A robot's aluminium forearm turns in the elbow barrel at up to 190 deg/s, three shifts a day. A rubber lip seal at the mouth of the barrel keeps grease in and weld dust out. The lip can't run on the bare aluminium, so a part between the two is wanted.

- Forearm journal: 170.06 mm in diameter. It ends at a square shoulder.
- Tapered roller bearing, 170 mm bore: its inner ring ends 20 mm from that shoulder, and must be held off it squarely under thrust.
- Lip seal: 200 x 230 x 15 mm, fixed in the barrel, starting 2 mm from the bearing's end.
- The forearm enters the barrel, bearing end first, with the seal already in place.
- 300 a year.

Two jobs meet in this ring: a hard running track, and a spacer for the bearing. At 190 deg/s the lip rubs at 3.3 × 0.1 = 0.33 m/s, slow but endless and in dust, which would cut a groove in soft metal.

It is turned from heavy-wall C45 tube. The outside is hardened where the lip runs, then ground, and the bore is ground with it.

- **Bore 170 mm:** 0.06 mm smaller than the journal, so the ring is pressed on and can't creep or leak underneath.
- **Outside 200 mm, width 20 mm:** the full width fills the space between shoulder and bearing, so thrust goes straight through a 15 mm thick wall.
- **Outer edge at the bearing end:** tapered 1 mm over 2 mm. This end meets the seal first, and a sharp edge would cut the lip.
- **Bore edge at the shoulder end:** a 1 mm chamfer starts the press fit and clears the corner of the shoulder.

CAD program (CadQuery, mm):

```python
"""Seal ring. The hard track of the forearm's seal, and the shoulder of its front bearing. It meets the bearing at z = 0, and the forearm's shoulder at z = 20."""

import cadquery as cq

LEAD = 1

FOREARM_BEARING = (170, 230, 38)
FOREARM_SEAL = (200, 230, 15)
SEAL_RING_WIDTH = 20
SEAL_RING = [
    (FOREARM_BEARING[0] / 2, 0), (FOREARM_SEAL[0] / 2 - 1, 0), (FOREARM_SEAL[0] / 2, 2), (FOREARM_SEAL[0] / 2, SEAL_RING_WIDTH),
    (FOREARM_BEARING[0] / 2 + LEAD, SEAL_RING_WIDTH), (FOREARM_BEARING[0] / 2, SEAL_RING_WIDTH - LEAD),
]

result = cq.Workplane("XZ").polyline(SEAL_RING).close().revolve(360, (0, 0), (0, 1))
```
